- Job: the top of a home battery's rolling base. The lowest battery module stands on it.
- Datum: middle of the top face, z up.
- Module above: its wall, 1.2 mm thick, 556 × 361 mm outside with R24 corners, the 1.5 mm flanges of its floor just inside, and two ribs along y, 350 mm long, at x = -130 and 70, stand on the top face. 154 kg (1.5 kN) rests there.
- Four M6 boss studs pass down at (-264, ±125) and (264, ±140) into tapped seats, 18 mm across, that stand underneath. A jig places the seats and needs 0.3 mm of play all round.
- Two channels, 548 × 94 mm, centred at y = ±127, carry the underside. Their lowest faces lie at z = -18 and should be hidden from the side.
- Four lids in each stack are 560 × 365 mm with R26 corners. The base lines up with them.
- Hands touch the lower rim. Dry rooms.
- 1,500 a year.

The tray has to line up with four lids, so it takes their outline, 560 × 365 mm with R26 corners. That lets one drawing die make all five pans of a stack, 7,500 a year, in 1.2 mm DC01, which draws well. The channels and seats are welded on before it is powder coated.

The skirt is 20 mm deep and so hides the channels, which end 18 mm down. It also stiffens the edge close to where the module's wall bears.

The drawn edge has an outside radius of 2.4 mm. The top is therefore flat out to x = ±277.6, and 0.8 of the wall's 1.2 mm lies over the flat, with the floor's flanges behind it.

The four stud holes are 7.2 mm: normal M6 clearance of 6.6 plus 0.6 for the jig. The module's own ribs bridge the space between the channels, so the top needs none. The lower rim is broken by 0.2 mm for the hands.

The part in build123d (millimetres):

```python
"""Base tray."""

from build123d import *

WIDTH, DEPTH, CORNER = 560, 365, 26
BASE_H = 20
SKIN = 1.2
EDGE_BREAK = 0.2  # brushed onto the cases' cut edges where a hand meets them
CLEAR = {3: 3.4, 4: 4.5, 5: 5.5, 6: 6.6, 8: 9}
BOSS_X = 264
BOSSES = [(-BOSS_X, -125), (BOSS_X, 140), (-BOSS_X, 125), (BOSS_X, -140)]
SEAT_PLAY = 0.6  # in the stud holes: the welding jig places the seats underneath, and guides their taps
SEAT_HOLE = CLEAR[6] + SEAT_PLAY


def rounds(d, places):
    with BuildSketch() as sketch:
        with Locations(*places):
            Circle(d / 2)
    return sketch.sketch


def outline(inset):
    with BuildSketch() as sketch:
        RectangleRounded(WIDTH - 2 * inset, DEPTH - 2 * inset, CORNER - inset)
    return sketch.sketch


def pierce(plane, *sketches, depth=3):
    """Cuts the sketches through the sheet that lies at this plane."""
    for sketch in sketches:
        extrude(plane * sketch, amount=depth, both=True, mode=Mode.SUBTRACT)


def pan(height):
    """Lids and base tray are drawn in one die; the top face lies at z = 0."""
    with BuildPart() as room:
        extrude(Plane.XY.offset(-SKIN) * outline(SKIN), amount=-height)
        fillet(room.edges().group_by(Axis.Z)[-1], SKIN)
    with BuildPart() as part:
        extrude(outline(0), amount=-height)
        fillet(part.edges().group_by(Axis.Z)[-1], 2 * SKIN)
        add(room.part, mode=Mode.SUBTRACT)
        chamfer(part.edges().group_by(Axis.Z)[0], EDGE_BREAK)
    return part.part


with BuildPart() as tray:
    add(pan(BASE_H))
    pierce(Plane.XY, rounds(SEAT_HOLE, BOSSES))

result = tray.part
```
